Design the soft face of a clamp's fixed jaw, on a dolly for stone and glass. Heights are measured down from the top of the jaw post.

1. The post's face is flat metal, 63.5 mm wide.
2. The floor on which the piece stands is 123.8 mm down.
3. Opposite, 38.1 mm down, a pad with a 44 mm face presses the piece against the lining with up to 3.8 kN.
4. The opposite post stands 76.2 mm from the metal face; at least 70 mm must stay open.
5. Pieces are lowered in from above and slid along the face. They must not touch metal, be scratched or be stained.
6. It sees rain and stone slurry, and must be replaceable on site.

Quantity: 1,500 a year.

Rubber sheet protects the piece and gives friction. EPDM stands the weather, and 3.2 mm of it leaves 73 mm open. Ordinary black EPDM can bleed oil into pale stone and mark it, so the sheet must be bought in a non-staining grade. Before the first order, a sample clamped wet against white marble for a week must leave no mark. It is die-cut from adhesive-backed sheet, so a worn one can be peeled off and replaced without fasteners that could scratch.

The lining is 57.15 mm wide, which leaves 3.2 mm of the post bare on each side. It is 120.65 mm long. Set 1.5 mm below the post's top, it ends 1.7 mm above the floor and covers almost the whole height where a piece can touch.

A thin pane passes the pad's force nearly straight through: 3,800 / 1,521 mm² = 2.5 MPa over the pad's face. A stiff slab spreads it further. The corners are rounded by 1.5 mm.

CAD program (OpenSCAD, mm):

```openscad
// Jaw lining. Origin: the middle of its adhesive back, 61.8 mm below the post's top; y points up, z toward the piece.

$fn = 96;

INCH = 25.4;
RUBBER = INCH / 8;
RUBBER_CORNER = 1.5;
STRIP_WIDTH = 2.25 * INCH;
LINING_WIDTH = STRIP_WIDTH;
LINING_LENGTH = 4.75 * INCH;

module rounded_rectangle(width, length, radius) {
    offset(r = radius)
        square([width - 2 * radius, length - 2 * radius], center = true);
}

module lining() {
    linear_extrude(height = RUBBER)
        rounded_rectangle(LINING_WIDTH, LINING_LENGTH, RUBBER_CORNER);
}

lining();
```
